The pusher engine hangs on a firewall, and I need the piece that carries its load forward into the fuselage. One stands upright on each side: 120 a year. Measure x forward from the firewall's front face and z from the ground.

The firewall is 9 mm thick and has a slot from z = 490 to 530. An angle on it offers M5 bolts at x = 15, z = 485 and 535. The frame ahead is 6 mm thick, with its rear face at x = 287 and slots at z = 322 to 350 and 620 to 646. The fuselage shell and a hatch seal leave roughly z = 430 to 580 at x = 0, 375 to 617 at x = 71, 335 to 640 at x = 171 and 311 to 657 at x = 287.

Each side takes 285 N of forward thrust and about 140 N of engine weight at 3 g. Cables and hands must get through. It is warm and it vibrates.

The loads are small: 285 N on even one 35 x 6 mm strip is 1.4 MPa. The weight does more: past the 207 mm window it bends each strip with 70 N x 104 mm = 7.3 N m, which is 6 MPa and still little for plywood. Stiffness, glue area and weight decide, so this is a flat plate of 6 mm plywood, laser-cut and sealed, with bare glue edges.

Its outline follows the shell, so it can be bonded to it along the bottom and the first 145 mm of the top; ahead of that the top backs the hatch's seal. The shell slopes across the square edges and touches only their outboard corner, so they are bedded in filled epoxy: along the bottom the wedge is about 3 mm deep at the frame and 10 mm at the firewall. Two tenons pass through the frame ahead. One tenon enters the firewall by 8 of its 9 mm and so stays below the aft face. Tenons set the height without a jig, and two 5.5 mm holes take the angle's bolts, so that the glue in the firewall isn't alone against vibration.

A large six-sided window lets cables and hands through. It leaves a strip at least about 35 mm deep above and below, and 66 mm at the firewall, where the bolts sit. Its corners have 18 mm radii, because a sharp inside corner would start a crack.

The part in FreeCAD (millimetres):

```python
"""Engine bearer. Carries the engine's thrust and weight from the firewall into the frame ahead.

Drawn flat: x = -611 is the firewall's front face, y is the height above the ground, and the thickness lies about z = 0.
"""

import math
import FreeCAD as App
import Part
from FreeCAD import Vector

BOND = 0.1  # glue line
RIB = 6
OVERRUN = 12  # moulds run on past the trim line
CLEAR = {3: 3.4, 4: 4.5, 5: 5.5, 6: 6.6, 8: 9}
CRANK_Z = 492
FIREWALL_X = -620
FIREWALL = 9
FIREWALL_FACE = FIREWALL_X + FIREWALL
ANGLE_Z = 510
ANGLE_BOLTS = (80, 50)
ANGLE_GAUGE = 15
HULL_WALL = 2.2
HULL_ROWS = [(FIREWALL_X - OVERRUN, 174, 378, 537, 626, 0.62), (-540, 222, 335, 560, 643, 0.66), (-440, 256, 302, 580, 660, 0.72), (-300, 280, 276, 596, 680, 0.8),
             (-150, 290, 266, 606, 700, 0.86), (0, 292, 265, 611, 711, 0.88), (150, 294, 265, 611, 710, 0.84), (300, 298, 265, 603, 700, 0.76), (500, 308, 265, 579, 695, 0.7),
             (700, 317, 267, 553, 694, 0.68), (880, 316, 274, 528, 689, 0.67), (1020, 298, 287, 506, 668, 0.66), (1130, 263, 305, 485, 633, 0.64), (1220, 210, 327, 464, 584, 0.62),
             (1290, 147, 351, 445, 527, 0.6), (1335, 92, 373, 430, 478, 0.6), (1364, 46, 394, 420, 442, 0.6), (1377, 16, 406, 415, 423, 0.6)]
HULL_DRAFT, CREASE_ROUND = 0.03, 10
REAR_HATCH_X = (-455, 20)
SEAL = 3
SEAL_LAP = 10
REAR_FRAME_X = -321
WALL_Y = 153
REAR_TENONS = [(322, 350), (620, 646)]
FIREWALL_TENON = (490, 530)
BEARER_WINDOW = [(-545, 425), (-440, 385), (-338, 365), (-338, 610), (-440, 604), (-545, 575)]
FAR = 4000


def about(middle, size):
    return middle - size / 2, middle + size / 2


def row_slopes(rows):
    rates = [[(v - u) / (b[0] - a[0]) for u, v in zip(a, b)] for a, b in zip(rows, rows[1:])]
    return [rates[0], *([2 * p * q / (p + q) if p * q > 0 else 0 for p, q in zip(a, b)] for a, b in zip(rates, rates[1:])), rates[-1]]


def inset_rows(rows, wall):
    """The rows of the room inside a wall, which is open at the first row."""
    shifts = [-1] + [0] * (len(rows) - 2) + [-wall]
    return [(row[0] + shift, *(v + shift * s for v, s in zip(row[1:], slopes[1:]))) for row, slopes, shift in zip(rows, row_slopes(rows), shifts)]


def hull_poles(row):
    """The left half of a section of the fuselage: from the crown over the crease to the keel."""
    x, width, belly, crease, top, full = row
    upper = [(share, top - HULL_DRAFT * share * width) for share in (0, 0.3, full)] + [(0.88, crease + 0.55 * (top - crease))]
    lower = [(0.92, crease - 0.6 * (crease - belly))] + [(share, belly + HULL_DRAFT * share * width) for share in (0.8, 0.4, 0)]
    upper = [Vector(x, share * width, z) for share, z in upper]
    lower = [Vector(x, share * width, z) for share, z in lower]
    corner = Vector(x, width, crease)
    start, end = (corner + leg * min(CREASE_ROUND / leg.Length, 0.3) for leg in (upper[-1] - corner, lower[0] - corner))
    return [*upper, start, corner, end, *lower]


def inner_poles(row, slopes, wall):
    """The same inside a wall that is measured square to the surface; both ends run on past the middle plane."""
    poles, ahead = hull_poles(row), hull_poles([v + s for v, s in zip(row, slopes)])
    inward = [(b - a).cross(Vector(1, 0, 0)).normalize() for a, b in zip(poles, poles[1:])]
    walls = [wall * (1.2 if k in (2, 8) else 1) for k in range(len(poles))]  # a curve follows its middle pole only in part
    moved = []
    for pole, next_pole, depth, n0, n1 in zip(poles, ahead, walls, inward[:1] + inward, inward + inward[-1:]):
        shift = Vector()
        for n in (n0, n1):
            shift = shift + n * (depth * math.hypot(1, (next_pole - pole).dot(n)))
        moved.append(pole + shift * (1 / (1 + n0.dot(n1))))
    return [Vector(moved[0].x, -0.5, moved[0].z), *moved[1:-1], Vector(moved[-1].x, -0.5, moved[-1].z)]


def bezier(poles):
    curve = Part.BezierCurve()
    curve.setPoles(poles)
    return curve.toShape()


def hull_wire(poles):
    return Part.Wire([bezier(poles[4::-1]), Part.makeLine(poles[0], poles[-1]), bezier(poles[:5:-1]), bezier(poles[6:3:-1])])


def hull_body(wall):
    """The room inside a wall of that thickness, laid flat with the bearer's outer side, where the room is narrowest, at z = 0."""
    wires = [hull_wire(inner_poles(row, slopes, wall)) for row, slopes in zip(inset_rows(HULL_ROWS, wall), row_slopes(HULL_ROWS))]
    body = Part.makeLoft(wires, True, False, False, 8)
    body.rotate(Vector(0, 0, 0), Vector(1, 0, 0), -90)
    body.translate(Vector(0, 0, WALL_Y + RIB / 2))
    return body


def wall_room(x0, x1):
    """The plate's outline; beside the rear hatch it leaves room for the hatch's seal."""
    room = Part.makePlane(x1 - x0, FAR, Vector(x0, 0, 0)).common(hull_body(HULL_WALL + 1.5 * BOND))
    seal_x0, seal_x1 = REAR_HATCH_X[0] - SEAL_LAP - 1, REAR_HATCH_X[1] + SEAL_LAP + 1
    seal = Part.makePlane(seal_x1 - seal_x0, FAR, Vector(seal_x0, CRANK_Z, 0)).cut(hull_body(HULL_WALL + SEAL + BOND))
    return max(room.cut(seal).Faces, key=lambda face: face.Area)


def tenons(spans, at, depth=RIB):
    """Tenons on the edge of a plate; they lie about `at`."""
    return [Part.makeBox(depth, end - start, RIB, Vector(at - depth / 2, start, -RIB / 2)) for start, end in spans]


outline = wall_room(FIREWALL_FACE, REAR_FRAME_X - RIB / 2)
bearer = outline.extrude(Vector(0, 0, RIB / 2)).multiFuse([
    outline.extrude(Vector(0, 0, -RIB / 2)),
    *tenons(REAR_TENONS, REAR_FRAME_X),
    *tenons([FIREWALL_TENON], FIREWALL_FACE - (FIREWALL - 1) / 2, FIREWALL - 1),
]).removeSplitter()

corners = [Vector(x, y, -RIB) for x, y in BEARER_WINDOW]
window = Part.Face(Part.makePolygon(corners + corners[:1])).extrude(Vector(0, 0, 2 * RIB))
window = window.makeFillet(18, [e for e in window.Edges if e.BoundBox.ZLength > RIB])
bearer = bearer.cut(window)

for z in about(ANGLE_Z, ANGLE_BOLTS[1]):
    bearer = bearer.cut(Part.makeCylinder(CLEAR[5] / 2, 2 * RIB, Vector(FIREWALL_FACE + ANGLE_GAUGE, z, -RIB)))

result = bearer
Part.show(result)
```
